On top of a robot's lifting mast stands a gas sensor head of about 2 kg. We need the piece that joins the two, 120 a year.

Below is the mast's aluminium tube, 80 outside and 74 inside. Three countersunk M4 screws come in through its wall, 10 below its top edge, at 30°, 150° and 270°.

Above, the head's foot is 58 across with a 30 mm cable way. It has three M5 threads, 14 deep, on a 46 circle at 90°, 210° and 330°. Its underside is to stand 18 above the tube's edge. The head can only be fastened from below, before it goes on the mast.

A 5 mm cable passes up the middle. Rain, wash-down and driving shocks of about 3 g are normal.

All the joints lie round one axis, so the piece is turned from 6061, then drilled and tapped, and powder coated with the spigot and all threads masked. A coat of 0.08 there would clog the M4 threads and take half of the spigot's play. It is as light as the mast and doesn't set up corrosion with it.

A 73.7 spigot reaches 20 mm into the 74 bore and takes the head's rocking. Three M4 threads in its side, 10 below the tube's edge, meet the tube's screws.

Three 5.5 holes run through the full 38 mm. M5×50 screws from below therefore hold the head with 12 mm of thread. They stand halfway between the side screws, so the two sets never meet in the metal.

The bore is 30, like the cable way above it.

Over the tube lies a 118 mm step, and above that a 136 mm flange, 6 thick. These faces are plain, so the step is bedded in sealant on the tube's edge, and the head's foot on the flange, to keep water out of the mast. The side screws' heads are set in sealant too, or water would pass under them and run down the gap round the spigot. Thread locker keeps these screws tight under the shocks.

CAD program (FreeCAD, mm):

```python
"""Sensor plate, the right way up. The tube's top edge lies at z = -10."""

from math import cos, radians, sin

import FreeCAD as App
import Part
from FreeCAD import Vector

TUBE_D = 80
TUBE_WALL = 3
HEAD_D = 136
HEAD_T = 8
HEAD_STEP, HEAD_RIM = (118, 10), 6
HEAD_SPIGOT = 30
SENSOR_PCD = 46
COARSE = {3: 0.5, 4: 0.7, 5: 0.8, 6: 1, 8: 1.25, 10: 1.5, 12: 1.75, 16: 2}
DOWN = (0, 0, -1)


def polar(r, angle):
    return r * cos(radians(angle)), r * sin(radians(angle))


def circle_of(count, pcd, first=0):
    return [polar(pcd / 2, first + k * 360 / count) for k in range(count)]


def on(z, points):
    return [(x, y, z) for x, y in points]


def outline(points):
    return Part.Face(Part.makePolygon(points + points[:1]))


def turn(*profile):
    """Revolves a closed profile of (diameter, z) about the z axis."""
    face = outline([Vector(d / 2, 0, z) for d, z in profile])
    return face.revolve(Vector(0, 0, 0), Vector(0, 0, 1), 360)


def holes(part, points, d, depth, way=DOWN):
    return part.cut([Part.makeCylinder(d / 2, depth, Vector(*p), Vector(*way)) for p in points])


def tapped(part, points, d, depth, way=DOWN):
    """Blind threads; the tap drill goes three pitches deeper."""
    part = holes(part, points, d, depth, way)
    return holes(part, points, d - COARSE[d], depth + 3 * COARSE[d], way)


TUBE_BORE, TUBE_SCREW_ANGLES = TUBE_D - 2 * TUBE_WALL, [30, 150, 270]


def mast_head(bore):
    spigot, (step_d, drop), rim = TUBE_BORE - 0.3, HEAD_STEP, HEAD_T - HEAD_RIM
    part = turn((bore, -HEAD_SPIGOT), (spigot - 2, -HEAD_SPIGOT), (spigot, 1 - HEAD_SPIGOT), (spigot, -drop),
                (step_d - 2, -drop), (step_d, 1 - drop), (step_d, rim),
                (HEAD_D - 2, rim), (HEAD_D, rim + 1), (HEAD_D, HEAD_T - 1), (HEAD_D - 2, HEAD_T), (bore, HEAD_T))
    for a in TUBE_SCREW_ANGLES:
        # 11 deep in the spigot, started 1 mm outside it
        part = tapped(part, [(*polar(spigot / 2 + 1, a), -drop - 10)], 4, 11 + 1, (*polar(-1, a), 0))
    return part


part = mast_head(30)
result = holes(part, on(HEAD_T, circle_of(3, SENSOR_PCD, 90)), 5.5, HEAD_T + HEAD_SPIGOT)
Part.show(result)
```
